A small door at each end of a transfer cart gives daily access to switches and levers, and lets a warning beacon behind it be seen while it is shut. It closes an opening 270 mm wide and 274 mm high; from the opening's centre, two 60 mm long hinges with 6 mm knuckles have their pin line 134 mm to the right, at 76 mm below and 74 mm above, and a quarter-turn lock with a 16 mm threaded body, flattened to 14 mm, sits 99 mm to the left and 2 mm up. The beacon's lens is 68 mm across and hangs behind the upper middle, down to 39 mm above the centre. The door swings out 150 degrees by hand, in dusty halls, and 120 are needed a year. A curved stay, 6 mm thick and welded to the door's back 50 mm left of the pin line, just above the bottom edge, ends the swing.

The door is a flat leaf of 3 mm S235, laser cut and painted once its hinges and stay are welded on. That thickness resists a careless knock without a folded rim, which would foul the hinges' leaves behind the right edge and the strip that the left edge shuts against.

It measures 266 × 270 mm, leaving 2 mm on every side. This gap takes up errors in welding the hinges. Two shallow notches, 62 mm high, clear the hinge knuckles.

A round-ended notch, 96 mm wide, is cut 82 mm down from the top edge. It shows the full width of the beacon's lens and, at the middle, all but its lowest 14 mm. Below it, 188 mm of unbroken height still joins the hinge side to the lock side.

The lock's hole is 16.4 mm across with flats 14.3 mm apart. The flats hold the lock's body when the handle is turned, so that use doesn't loosen its nut.

CAD program (FreeCAD, mm):

```python
"""Hatch, seen from outside: x runs from the opening's centre, y from the floor (the centre is at HATCH_Z), z outward from the leaf's back."""

import FreeCAD as App
import Part
from FreeCAD import Vector

SKIN = 3
HATCH_W, HATCH_H, HATCH_Z, HATCH_GAP = 270, 274, 288, 2
HATCH_TOP = HATCH_Z + HATCH_H / 2
NOTCH_W, NOTCH_H = 96, 84
HINGE_ZS = (212, 362)
HINGE_L = 60
KNUCKLE_D = 6
HINGE_Y = (HATCH_W - HATCH_GAP) / 2
LOCK_Y = -99
LOCK_Z = 290
LOCK_FLATS = 14
M12_HOLE = 16.2


def centred_box(w, h, x, y):
    return Part.makeBox(w, h, SKIN, Vector(x - w / 2, y - h / 2, 0))


def knuckle_gaps(x, zs):
    return [centred_box(KNUCKLE_D + 2, HINGE_L + 2, x, z) for z in zs]


def lock_hole(x, z):
    # its flats keep the lock from turning
    hole = Part.makeCylinder(M12_HOLE / 2 + 0.1, SKIN, Vector(x, z, 0))
    return hole.common(centred_box(LOCK_FLATS + 0.3, 2 * M12_HOLE, x, z))


def beacon_notch():
    r = NOTCH_W / 2
    y = HATCH_TOP - NOTCH_H + r
    arc = Part.Arc(Vector(-r, y, 0), Vector(0, y - r, 0), Vector(r, y, 0)).toShape()
    sides = Part.makePolygon([
        Vector(r, y, 0),
        Vector(r, HATCH_TOP, 0),
        Vector(-r, HATCH_TOP, 0),
        Vector(-r, y, 0),
    ])
    return Part.Face(Part.Wire([arc] + sides.Edges)).extrude(Vector(0, 0, SKIN))


hatch = centred_box(HATCH_W - 2 * HATCH_GAP, HATCH_H - 2 * HATCH_GAP, 0, HATCH_Z)
hatch = hatch.makeFillet(2, [e for e in hatch.Edges if e.BoundBox.ZLength > SKIN / 2])
hatch = hatch.cut(beacon_notch())
for gap in knuckle_gaps(HINGE_Y, HINGE_ZS):
    hatch = hatch.cut(gap)
hatch = hatch.cut(lock_hole(LOCK_Y, LOCK_Z))

result = hatch
Part.show(result)
```
